The terminal box on a servo motor has a small lid that must keep out dust and water jets (IP65). This piece goes between them. Datum: the lid's centre on the box's seat, x across, y toward the motor's front, mm.
- Lid: flat steel, 44 × 22.5, corners of radius 2.
- Box: flat machined seat; opening 30.5 × 19, centred at y 0.45, corners of radius 2.
- Screws: four M3 at (±18.7, ±7.75), through the lid into the box.
- A connector's nut, 14 across flats, hangs under the lid at x 7 and must pass through.
- Machine oil outside; up to 100 °C.
- The lid is opened now and then for service, and the seal should survive that.

Yearly quantity: 20,000.

Four small screws cannot press a wide flat gasket evenly, so the sealing force goes into a narrow bead. That means a moulded piece; NBR stands the oil and the warmth.

The sheet is 1 mm thick with the lid's outline, 44 × 22.5, so its edge shows where it belongs. The window is 30.5 × 18 and lets the nut through. Round it, on the lid's side, runs a bead 0.9 mm wide and 0.3 high, which the lid presses flat.

The bead passes inside all four screw holes, with about 0.5 mm between them at the sides. Water that follows a screw's thread therefore stays outside the seal. The holes are 3.4 mm, so the screws drop through.

CAD program (FreeCAD, mm):

```python
"""Lid gasket. The lid presses the bead round its window flat."""

import FreeCAD as App
import Part
from FreeCAD import Vector

CLEAR = {2.5: 2.9, 3: 3.4, 4: 4.5, 6: 6.6, 8: 9}
LID_W = 44
LID_L = 22.5
LID_GASKET_T = 1
LID_SCREWS = (37.4, 15.5)
LID_POCKET = (30.5, 19)
LID_BEAD = 0.3


def corners(width, length):
    return [(x * width / 2, y * length / 2) for x, y in ((-1, -1), (1, -1), (1, 1), (-1, 1))]


def rounded_box(width, length, height, radius, z=0):
    """A box centred on the z axis, standing at height z, with its upright edges rounded."""
    box = Part.makeBox(width, length, height, Vector(-width / 2, -length / 2, z))
    upright = [e for e in box.Edges if e.BoundBox.ZLength > height / 2]
    return box.makeFillet(radius, upright)


width, length = LID_POCKET[0], LID_POCKET[1] - 1
bead = rounded_box(width + 2.4, length + 3.6, LID_BEAD, 3.4, LID_GASKET_T)
bead = bead.cut(rounded_box(width + 0.6, length + 1.8, LID_BEAD, 2.5, LID_GASKET_T))

gasket = rounded_box(LID_W, LID_L, LID_GASKET_T, 2)
gasket = gasket.cut(rounded_box(width, length, LID_GASKET_T, 2))
for x, y in corners(*LID_SCREWS):
    gasket = gasket.cut(Part.makeCylinder(CLEAR[3] / 2, LID_GASKET_T, Vector(x, y, 0)))

result = gasket.fuse(bead).removeSplitter()
Part.show(result)
```
